- The moving plate of a power-off brake: springs push it against a friction disc, and a magnet pulls it back by 0.2 mm.
- Magnet face: inner pole 37 to 49 mm diameter, outer pole 65 to 84 mm; the flux is about 1.1 mWb.
- Six springs of 88 N press on a 74 mm circle, at 0 degrees and every 60 on.
- The friction lining covers 50 to 66 mm diameter and drags with up to 7 N m.
- Three fixed posts, 7 mm thick, on the same 74 mm circle at 90, 210 and 330 degrees, keep the plate from turning. Their length will be made to suit it; together they may add 0.1 mm of play each way.
- A rotating hub nose of 35.4 mm reaches into its middle.
- Leads pass at 270 degrees in a way 20 mm wide, from 35 mm radius outwards.
- Housing bore 91 mm; oil-free, about 90 °C. 4,000 a year.

This plate is part of the magnet, so it must be soft steel and thick enough for the flux. Where the flux leaves the inner pole, at 49 mm diameter, 4.8 mm of thickness gives π × 49 × 4.8 = 739 mm², or 1.5 T. At 4 mm it would be 1.8 T, near saturation, and the pull would fall.

The outline is flat and S235 plate is cheap, so I laser-cut it. Both faces are then ground: with a stroke of only 0.2 mm, a warped plate would drag on the disc.

At 84 mm it covers both poles. The 37 mm bore clears the hub's nose by 0.8 mm all round. Three slots, open to the rim and 7.2 mm wide, slide on the posts; that is the allowed 0.1 mm each way. The slots' round ends clear the posts by the same 0.1 mm, which also keeps the plate centred. The posts take 7 / 0.037 = 190 N in all. A notch with 4.5 mm corner radii lets the leads past.

CAD program (FreeCAD, mm):

```python
"""Brake armature."""

import math
import FreeCAD as App
import Part
from FreeCAD import Vector

BRAKE_D = 84
BRAKE_PCD = 74
ARMATURE_T = 4.8
ARMATURE_BORE = 37
POST_D = 7
POST_PLAY = 0.2
POST_ANGLES = (90, 210, 330)
LEAD_WAY_AT, LEAD_WAY_W, LEAD_WAY_R, LEAD_ANGLE = 35, 20, 4.5, 270  # a channel in the rim for the stator's leads

Z = Vector(0, 0, 1)


def polar(radius, angle):
    return radius * math.cos(math.radians(angle)), radius * math.sin(math.radians(angle))


def brake_disc(bore, thickness):
    disc = Part.makeCylinder(BRAKE_D / 2, thickness).cut(Part.makeCylinder(bore / 2, thickness))
    disc.rotate(Vector(0, 0, 0), Z, POST_ANGLES[0])  # the seam falls in a post slot
    x, y = polar(LEAD_WAY_AT, LEAD_ANGLE)
    lead_way = Part.makeBox(LEAD_WAY_W, LEAD_WAY_W, thickness, Vector(x - LEAD_WAY_W / 2, y - LEAD_WAY_W, 0))
    corners = [e for e in lead_way.Edges if e.BoundBox.ZLength > thickness / 2]
    return disc.cut(lead_way.makeFillet(LEAD_WAY_R, corners))


def post_slot(angle):
    r = (POST_D + POST_PLAY) / 2
    inner = BRAKE_PCD / 2
    outer = inner + 2 * POST_D  # beyond the rim
    wire = Part.Wire([
        Part.LineSegment(Vector(outer, r, 0), Vector(inner, r, 0)).toShape(),
        Part.Arc(Vector(inner, r, 0), Vector(inner - r, 0, 0), Vector(inner, -r, 0)).toShape(),
        Part.LineSegment(Vector(inner, -r, 0), Vector(outer, -r, 0)).toShape(),
        Part.LineSegment(Vector(outer, -r, 0), Vector(outer, r, 0)).toShape(),
    ])
    slot = Part.Face(wire).extrude(Vector(0, 0, ARMATURE_T))
    return slot.rotated(Vector(0, 0, 0), Z, angle)


armature = brake_disc(ARMATURE_BORE, ARMATURE_T)
for angle in POST_ANGLES:  # it slides on the posts
    armature = armature.cut(post_slot(angle))

result = armature.removeSplitter()
Part.show(result)
```
